Behind a transformer's upper core clamp, a wooden rail supports the high-voltage leads. It stands on two of these brackets, one near each end. Datum is the top face and outer edge of the clamp's lower flange, which is mild steel, 5 mm thick.

The rail's M10 bolt stands upright, 20 mm out from the flange's edge. A tubular spacer, 25 mm across, sits round it between bracket and rail, with its lower end level with the flange's top. The nut goes underneath, and the coils begin 30 mm below the flange.

Rail, cleat and leads weigh less than 5 kg together, so allow 25 N on each bracket. Nothing moves. The bracket is in oil at up to 100 °C, and is fitted before the clamp is painted. Two per transformer make 1,200 a year.

This only has to extend the flange by a few centimetres at the same level. I laser cut it from 5 mm S235 plate, the flange's own thickness and steel, and weld it to the edge. Its top is then flush with the flange, where the spacer has to stand, and no bend is needed.

The plate is 30 mm wide, so the 25 mm spacer sits fully on it with 2.5 mm to spare on each side. It reaches 35 mm out: 20 mm to the 11 mm bolt hole and 15 mm beyond. The two outer corners are rounded to 8 mm.

The load hardly matters. At the weld 25 N on a 20 mm lever gives 25 × 20/(30 × 5²/6) = 4 MPa.

The model, in FreeCAD:

```python
"""Rail tab. The origin is on the bolt's axis, at the tab's underside, with y pointing away from the clamp:
the flange's outer edge is at y = -20 and its top face at z = 5."""

import FreeCAD as App
import Part
from FreeCAD import Vector

PACKETS = ((116, 54), (110, 66), (100, 77), (90, 84), (76, 91), (60, 97), (40, 102))  # strip width, half the stack
CORE_Y = PACKETS[-1][1]
CLAMP_W = 50
CLAMP_T = 5
BOARD_T = 3
CLAMP_Y = CORE_Y + BOARD_T
RAIL_Y = 175
RAIL_HOLE = 11
RAIL_TAB_W = 30

reach, half = RAIL_Y - CLAMP_Y - CLAMP_W, RAIL_TAB_W / 2
piece = Part.makeBox(RAIL_TAB_W, reach + half, CLAMP_T, Vector(-half, -reach, 0))
corners = [
    e for e in piece.Edges
    if e.CenterOfMass.y > half - 0.01 and abs(e.CenterOfMass.z - CLAMP_T / 2) < 0.01
]
piece = piece.makeFillet(8, corners)
piece = piece.cut(Part.makeCylinder(RAIL_HOLE / 2, CLAMP_T + 2, Vector(0, 0, -1)))

result = piece
Part.show(result)
```
